- **Job:** vacuum shell and seat of a hand-worked DN40 butterfly valve.
- **Datum:** stem axis x crosses bore axis z.
- **Ends:** KF40 flanges, 55 outside, 3 rim, 15° back; 41.2 centring bores, 2.5 deep or more. Length 70 at most; clamps need 10 behind each face.
- **Disc:** 38.5 across. Its 3.48 ring cord lies on a conical floor of 20° half angle, 33.7 diameter at z −3.9, narrowing downward; needs 20% squeeze.
- **Stem:** rings at x −21.9 and −25 seal in a 10 bore. The 5.96 tip ends at x 26.95, with 0.05 beyond it.
- **Bearing plate:** 27.96 × 13.96, round-ended, long along y, from x −27 to −29.5. M3 screws at y ±9 enter 3.5. Side load 1,090 N.
- **Stop pin:** 5 × 12, at z −13, projecting 4 beyond x −29.5; 780 N.
- **Duty:** 1.2 bar, 120 °C, helium-tight.
- **Quantity:** 1,000 yearly.

The seat and the vacuum wall decide this part. I turn it in one piece from 304 bar, which avoids casting pores and welds.

A 20% squeeze on 3.48 mm cord needs a seat 2.79 mm from the ring's floor and parallel to it. That gives a cone of 20° half angle between the 41.2 mm bore and a 36.6 mm throat. The ring touches at z −6.8, 1.8 mm clear of the 10 mm stem hole.

The barrel is 69 mm across and 39 mm long. Its flat at x −29.5 is 35.8 mm wide, enough for the 28 × 14 mm plate pocket, whose walls take the side load. The 44.5 mm necks leave 11.5 mm behind each flange face for clamps.

The pocket, the 10 mm bore and the 6 mm blind bearing are cut from one side in one set-up, which keeps them in line. A 60° lead-in protects the stem rings. The pin hole is 8 mm deep and leaves about 2.3 mm of wall at its drill point.

CAD program (build123d, mm):

```python
"""Body."""

from math import cos, radians, sin, tan
from build123d import *

FLANGE_D, FLANGE_RIM, FLANGE_BACK = 55, 3, 15
CENTRING_D, CENTRING_DEPTH = 41.2, 2.5  # the upper centring bore runs through to the seat
NECK_D, NECK_FILLET = 44.5, 0.4
FLANGE_ROOT = FLANGE_RIM + (FLANGE_D - NECK_D) / 2 * tan(radians(FLANGE_BACK))
LENGTH, BARREL_D, BARREL_L = 62, 69, 39
FLAT = 29.5
CHAMFER, BREAK = 0.5, 0.2
DRILL_POINT = 140
THROAT_D, THROAT_BLEND = 36.6, 2  # the ring slides over this blend as the disc opens
SEAT_D, SEAT_ANGLE = 37.5, 20  # sealing line, and half angle of the seat's cone
SEAT_APEX = SEAT_D / 2 / cos(radians(SEAT_ANGLE)) / sin(radians(SEAT_ANGLE))
SEAT_TOP, SEAT_FOOT = (d / 2 / tan(radians(SEAT_ANGLE)) - SEAT_APEX for d in (CENTRING_D, THROAT_D))
GLAND_D, GLAND_MOUTH, GLAND_LEAD = 10, 11, 60  # stem hole, with a lead-in for the rings
SOCKET_D, SOCKET_PILOT = 6, 5.8  # blind bearing in the far wall, run with PFPE grease
SOCKET_END, SOCKET_FLOOR = 26.5, 27  # reamed and drilled this far from the bore's axis
PLATE_L = 28
PLATE_W = 14
PLATE_T = 2.5
PLATE_SCREW_Y = -9, 9
PIN_D = 5
PIN_RADIUS, PIN_DEPTH = 13, 8
SCREW_D = 3
SCREW_CORE, SCREW_TAPPED, SCREW_DRILLED = 2.5, 5.1, 5.9  # every M3 enters 3.5, short of the tap's lead
PLATE_X = PLATE_T - FLAT
DOWN = Align.CENTER, Align.CENTER, Align.MAX
PLATE_SEAT = Location((PLATE_X, 0, 0), (0, -90, 0))


def point_length(d):
    return d / 2 / tan(radians(DRILL_POINT / 2))


def blind_hole(d, depth, thread_d=0, thread_depth=0):
    """The room of a drilled hole down from z = 0, with its point, and its thread if it has one."""
    with BuildPart() as hole:
        with BuildSketch(Plane.XZ):
            Polygon((0, 0), (0, -depth - point_length(d)), (d / 2, -depth), (d / 2, 0), align=None)
        revolve()
        if thread_d:
            Cylinder(thread_d / 2, thread_depth, align=DOWN)
    return hole.part


def screw_hole():
    """The room of a flat-bottomed M3 hole down from z = 0."""
    with BuildPart() as hole:
        Cylinder(SCREW_CORE / 2, SCREW_DRILLED, align=DOWN)
        Cylinder(SCREW_D / 2, SCREW_TAPPED, align=DOWN)
    return hole.part


def corners(sketch, *diameters):
    """The corners of a half section that lie on these diameters."""
    return sketch.vertices().filter_by(lambda v: any(abs(2 * v.X - d) < 0.001 for d in diameters))


end, shoulder = LENGTH / 2, BARREL_L / 2
upper = [(BARREL_D / 2, shoulder), (NECK_D / 2, shoulder), (NECK_D / 2, end - FLANGE_ROOT),
         (FLANGE_D / 2, end - FLANGE_RIM), (FLANGE_D / 2, end)]
lower = [(r, -z) for r, z in reversed(upper)]
bore = [(CENTRING_D / 2, end), (CENTRING_D / 2, SEAT_TOP), (THROAT_D / 2, SEAT_FOOT),
        (THROAT_D / 2, CENTRING_DEPTH - end), (CENTRING_D / 2, CENTRING_DEPTH - end), (CENTRING_D / 2, -end)]
with BuildPart() as body:
    with BuildSketch(Plane.XZ) as section:
        Polygon(*lower, *upper, *bore, align=None)
        chamfer(corners(section, BARREL_D), CHAMFER)
        chamfer(section.vertices().filter_by(lambda v: abs(v.Y) > end - BREAK), BREAK)
        fillet(corners(section, NECK_D), NECK_FILLET)
        fillet(corners(section, THROAT_D).sort_by(Axis.Y)[-1], THROAT_BLEND)
    revolve()
    split(bisect_by=Plane.YZ.offset(-FLAT))
    chamfer(body.faces().sort_by(Axis.X)[0].edges().filter_by(Axis.Y), CHAMFER)
    with BuildSketch(Plane.YZ.offset(-FLAT)):
        SlotOverall(PLATE_L, PLATE_W)
    extrude(amount=PLATE_T, mode=Mode.SUBTRACT)
    with Locations(PLATE_SEAT):
        CounterSinkHole(GLAND_D / 2, GLAND_MOUTH / 2, FLAT, GLAND_LEAD)
        Hole(SOCKET_PILOT / 2, SOCKET_FLOOR - PLATE_X)
        Hole(SOCKET_D / 2, SOCKET_END - PLATE_X)
        with Locations([(0, y) for y in PLATE_SCREW_Y]):
            add(screw_hole(), mode=Mode.SUBTRACT)
    with Locations(Location((-FLAT, 0, -PIN_RADIUS), (0, -90, 0))):
        add(blind_hole(PIN_D, PIN_DEPTH), mode=Mode.SUBTRACT)

result = body.part
```
